This part anchors a forklift's lifting chain and steadies the top of the ram beside it; positions are from the ram's axis, x forward. It hangs under a 20 mm steel shelf that ends at x = -75 and has holes for M12 bolts at (-105, -25) and (-89, 25), a wall stands at x = -125, the chain's M16 stud pulls up with 7.4 kN at (-60, 0), and a small M6 spring post stands at (-60, 25.5). The ram, already in place when the part is fitted, has a 56 mm tube and above it a 70 mm collar that must not move sideways; left and right rams are mirrored, and 400 parts are needed a year.

The ram can't be threaded through a closed ring once it stands, so the bracket is an open jaw. Its 58 mm mouth passes the 56 mm tube; the bracket then rises, and its 70.6 mm bore closes round the collar, which can't leave by the mouth.

- **Plate:** 12 mm S355, laser-cut. The chain pulls 15 mm beyond the shelf's edge, so bending there is 7,400 × 15 / 2,304 mm³ = 48 MPa over the 96 mm width.
- **Bolts:** the same moment loads the farther M12 with about 3 kN. The threads are in the bracket, so no nut has to be held underneath.
- **Chain stud:** a plain 17.5 mm hole lets the chain be adjusted by its nuts.
- **Both sides:** the plate is flat and its threads go right through, so turned over it fits the other ram.

The rear edge stays 6 mm off the wall.

The part in CadQuery (millimetres):

```python
"""Chain bracket."""

import cadquery as cq

CLEAR = {3: 3.4, 4: 4.5, 5: 5.5, 6: 6.6, 8: 9, 10: 11, 12: 13.5, 16: 17.5}  # clearance holes
MAST_X = 555
TIE_X = 422
TIE_T = 8
PLATE_T = 12  # the bracket's thickness
RAM_Y = 168
CHAIN_R = 60
PULLEY_W = 18
YOKE_T = 10
YOKE_GAP = 32
YOKE_HALF = YOKE_GAP / 2 + YOKE_T
PULLEY_Y = RAM_Y + YOKE_HALF + 0.5 + PULLEY_W / 2
BRACKET_BOLTS = [(450, -25), (466, 25)]  # x along the truck, where the ram stands at MAST_X; y from the ram
TENSION_AT = (MAST_X - CHAIN_R, PULLEY_Y - 10)
TUBE_D = 56
COLLAR_D = 70

x0, x1 = TIE_X + TIE_T + 6 - MAST_X, 28

# its mouth passes the tube, but not the collar
mouth = cq.Workplane("XY").box(COLLAR_D, TUBE_D + 2, PLATE_T, centered=(False, True, False))

bracket = (
    cq.Workplane("XY")
    .center((x0 + x1) / 2, 0)
    .box(x1 - x0, 96, PLATE_T, centered=(True, True, False))
    .edges("|Z")
    .fillet(3)
    .faces(">Z")
    .workplane(origin=(0, 0, 0))
    .pushPoints([(0, 0)])
    .hole(COLLAR_D + 0.6)
    .pushPoints([(-CHAIN_R, 0)])
    .hole(CLEAR[16])
    .pushPoints([(x - MAST_X, y) for x, y in BRACKET_BOLTS])
    .hole(12)
    .pushPoints([(TENSION_AT[0] - MAST_X, TENSION_AT[1] - RAM_Y)])
    .hole(6)
    .cut(mouth)
)

result = bracket
```
